Please design the hood at each end of a slider's table. It lays a lifted dust band back into its recess, and must come off with hand tools.

Origin: middle of the table's end face, at the underside of the deck that carries the hood; y outward, z up, in mm. The table's end is 60 wide up to z 10.9. The deck is 55 wide, its top at z 3.4, with 3 mm holes at x ±22, y 5.4. It reaches out to y 10, and is forked: from y 3 outward a gap 36 wide lets the band come down. Under its side edges run rebates 1 wide and 1.9 high. The band, 24 wide, comes out of the table at a slope and lies flat from y 25, its top at z -1.0, in a recess 25 wide. At the end of travel a clamp plate, 24 wide and up to z 0.5, may slip 2.5 mm under the hood's outer end.

Speed 0.5 m/s, dusty air, 12,000 a year.

The hood must flex to come off and must slide on steel without grease. Moulded acetal does both.

Two pegs of 2.7 mm locate it in the deck's holes. Hooks 9 mm long reach 0.45 mm under the deck's edges, with 0.2 mm of height to spare in the rebates. Spreading the sides frees them, and small notches beside the hooks take a screwdriver.

It is 26 mm long, just past the point where the band lies flat. A rib at y = 22 runs 0.2 mm above the flat band and presses down any part that still stands up. Behind the rib the nose is cut 0.9 mm high, so it passes over the clamp plate with 0.4 mm to spare.

Outside, the wings carry on the table's 60 mm width and a ramp falls between them. The outer walls are 1.5 mm, and the wings are hollow.

The part in FreeCAD (millimetres):

```python
"""Band holder. A hood at each end of the table; a rib behind its nose lays the band back in its recess. It hooks under the deck, and lifts off when its sides are spread."""

import math

import FreeCAD as App
import Part
from FreeCAD import Vector

MOULD_PLAY = 0.2
BAND_Z, RECESS_W = 45.5, 25
TABLE_L = 70
TABLE_W = 60
PAD_Z = 57.5
SKIRT_Z = 46.6
SHELF_Z = 50
DECK_W = 55
FORK_W = 36
FORK_Y = 38
REBATE_H = 1.9
BAND_W, BAND_T = 24, 0.1
STOPPER_L = 7
HOLDER_L, HOLDER_WALL, HOLDER_DRAFT, RAMP_W, RAMP_FROM, RAMP_END_Z = 26, 1.5, 3, 26, 3, 6.6
WING_TAPER, WING_SWEEP, WING_FALL, WING_R, HOLDER_GAP = 1, 1.2, 1.5, 2.6, 0.15
PEG_D = 2.7
PEG_L = 3
HOLDER_PEG_X = 22
HOLDER_PEG_Y = 5.4
HOOK_X, HOOK_H, HOOK_L, PRY_L, PRY_H = DECK_W / 2 - 0.45, REBATE_H - MOULD_PLAY, 9, 4, 1
PRESSER_Y, PRESSER_T, NOSE_LIFT = 22, 1.2, 0.9  # the nose passes over the clamp plate at the end of travel


def mirrored(half):
    """A whole outline from its right half."""
    return [*half, *((-x, *rest) for x, *rest in reversed(half))]


def along_x(corners, reach):
    """A block with a profile of corners (y, z, radius), that reaches equally far to both sides."""
    points = [Vector(-reach, y, z) for y, z, r in corners]
    block = Part.Face(Part.makePolygon(points + points[:1])).extrude(Vector(2 * reach, 0, 0))
    for y, z, r in corners:
        if r:
            block = block.makeFillet(r, [e for e in block.Edges if (e.CenterOfMass - Vector(0, y, z)).Length < 0.01])
    return block


def along_y(corners, reach, middle=0.0):
    """A block with a profile of corners (x, z), that reaches equally far to both sides of its middle."""
    points = [Vector(x, middle - reach, z) for x, z in corners]
    return Part.Face(Part.makePolygon(points + points[:1])).extrude(Vector(0, 2 * reach, 0))


def tapered(corners, height, angle):
    """A block on a convex, anticlockwise outline of corners (x, y, radius), that narrows upwards by angle."""
    up = Vector(0, 0, 1)
    inset = height * math.tan(math.radians(angle))
    points = [Vector(x, y, 0) for x, y, r in corners]
    uprights, faces = [], []
    for i, (x, y, r) in enumerate(corners):
        before = up.cross(points[i] - points[i - 1]).normalize()  # inward normals of the two sides
        after = up.cross(points[(i + 1) % len(points)] - points[i]).normalize()
        inward = (before + after) * (1 / (1 + before.dot(after)))
        if r:
            centre = points[i] + inward * r
            lines = [(centre - n * r, centre - n * (r - inset) + up * height) for n in (before, after)]
            faces.append(Part.makeLine(*lines[0]).revolve(centre, up, math.degrees(before.getAngle(after))))
        else:
            lines = [(points[i], points[i] + inward * inset + up * height)]
        uprights.append(lines)
    for here, there in zip(uprights, uprights[1:] + uprights[:1]):
        (a, b), (c, d) = here[-1], there[0]
        faces.append(Part.Face(Part.makePolygon([a, c, d, b, a])))
    edges = [e for face in faces for e in face.Edges]
    for z in (0, height):
        rim = [e for e in edges if abs(e.CenterOfMass.z - z) < 1e-4]
        faces.append(Part.Face(Part.Wire(Part.sortEdges(rim)[0])))
    skin = Part.Compound(faces)
    skin.sewShape()
    return Part.makeSolid(skin.Shells[0])


def holder_plan(inset=0.0):
    """The band holder from above: its wings taper and sweep back."""
    return mirrored([(TABLE_W / 2 - inset, HOLDER_GAP - inset, 0), (TABLE_W / 2 - WING_TAPER - inset, HOLDER_L - WING_SWEEP - inset, WING_R - inset),
                     (RAMP_W / 2 - 1, HOLDER_L - inset, 0)])


def above_roof(drop=0.0):
    """The space above the sloping roof."""
    space = Part.makeBox(2 * TABLE_W, 4 * HOLDER_L, 20, Vector(-TABLE_W, -2 * HOLDER_L, 0))
    space.Placement = App.Placement(Vector(0, 0, PAD_Z - SKIRT_Z - drop), App.Rotation(Vector(0, 0, 1), Vector(0, WING_FALL, HOLDER_L)))
    return space


def holder_skin():
    """The outside of the band holder: two wings, and a ramp that falls between them."""
    high = PAD_Z - SKIRT_Z
    trough = along_x([(RAMP_FROM, high, 0), (HOLDER_L - 0.5, RAMP_END_Z, 2), (HOLDER_L + 0.1, -1, 0), (HOLDER_L + 2, -1, 0), (HOLDER_L + 2, high, 0)], RAMP_W)
    trough = trough.common(along_y(mirrored([(RAMP_W / 2 - 0.5, -1), (RAMP_W / 2 + 0.2, high)]), 2 * HOLDER_L))
    skin = tapered(holder_plan(), high + 1, HOLDER_DRAFT).cut(above_roof()).Solids[0]
    roof = max(skin.Faces, key=lambda f: f.CenterOfMass.z)
    skin = skin.makeFillet(1.2, sorted(roof.Edges, key=lambda e: e.CenterOfMass.y)[1:])
    return skin.cut(trough)


high, deck = PAD_Z - SKIRT_Z, SHELF_Z - SKIRT_Z
nose = SKIRT_Z - BAND_Z - BAND_T - MOULD_PLAY
pegs = [(s * HOLDER_PEG_X, HOLDER_PEG_Y) for s in (1, -1)]

# the rooms inside the wings
wings = tapered(holder_plan(HOLDER_WALL), high, HOLDER_DRAFT).cut(above_roof(HOLDER_WALL))
wings = wings.cut(along_y(mirrored([(RAMP_W / 2 + 1.1, 0), (RAMP_W / 2 + 1.5, high)]), 2 * HOLDER_L))
foot = tapered(mirrored([(0.5, -HOOK_L / 2, 0), (0.5, HOOK_L / 2, 0)]), high - deck, -1)
for x, y in pegs:
    wings = wings.cut(foot.translated(Vector(x, y, deck)))
    wings = wings.cut(Part.makeCone(PEG_D / 2 - 0.05, PEG_D / 2 + 0.1, high, Vector(x, y, deck - PEG_L)))

holder = holder_skin().cut(wings)

# the band's way
way = along_x([(-1, 0, 0), (HOLDER_L - 1.6, 0, 0), (HOLDER_L - 2, RAMP_END_Z - 1.2, 0.6), (RAMP_FROM, high - 1.6, 0), (-1, high - 1.5, 0)], RAMP_W)
way = way.common(along_y(mirrored([(RAMP_W / 2 - 0.1, 0), (RAMP_W / 2 - 0.3, high)]), 2 * HOLDER_L))
holder = holder.cut(way)

# room for the slider's deck
deck_l = 2 * FORK_Y - TABLE_L + 1.2
holder = holder.cut(tapered(mirrored([(FORK_W / 2, -deck_l / 2, 0), (FORK_W / 2, deck_l / 2, 0)]), deck + MOULD_PLAY, HOLDER_DRAFT))

# room for the clamp plate
holder = holder.cut(Part.makeBox(RECESS_W, STOPPER_L, NOSE_LIFT, Vector(-RECESS_W / 2, HOLDER_L - STOPPER_L / 2, 0)))

# the rib that presses the band down
rims = []
for z, grow in ((-nose, 0), (RAMP_END_Z, (nose + RAMP_END_Z) * math.tan(math.radians(0.5)))):
    x, y = (BAND_W - 1) / 2 + grow, PRESSER_T / 2 + grow
    rim = [Vector(-x, PRESSER_Y - y, z), Vector(x, PRESSER_Y - y, z), Vector(x, PRESSER_Y + y, z), Vector(-x, PRESSER_Y + y, z)]
    rims.append(Part.makePolygon(rim + rim[:1]))
presser = Part.makeLoft(rims, True, True)
presser = presser.makeFillet(0.5, [e for e in presser.Edges if e.CenterOfMass.z < -nose + 0.01 and e.BoundBox.XLength > 1])
holder = holder.fuse(presser).removeSplitter()

for s in (1, -1):  # pry notches
    holder = holder.cut(Part.makeBox(4 * HOLDER_WALL, PRY_L, PRY_H, Vector(s * TABLE_W / 2 - 2 * HOLDER_WALL, HOLDER_PEG_Y + HOOK_L / 2 + 1, 0)))

for s in (1, -1):  # hooks
    hook = [(DECK_W / 2 + MOULD_PLAY, 0), (HOOK_X, HOOK_H - 0.5), (HOOK_X, HOOK_H), (TABLE_W / 2 - 1, HOOK_H), (TABLE_W / 2 - 1, 0)]
    holder = holder.fuse(along_y([(s * x, z) for x, z in hook], HOOK_L / 2, HOLDER_PEG_Y))

result = holder.removeSplitter()
Part.show(result)
```
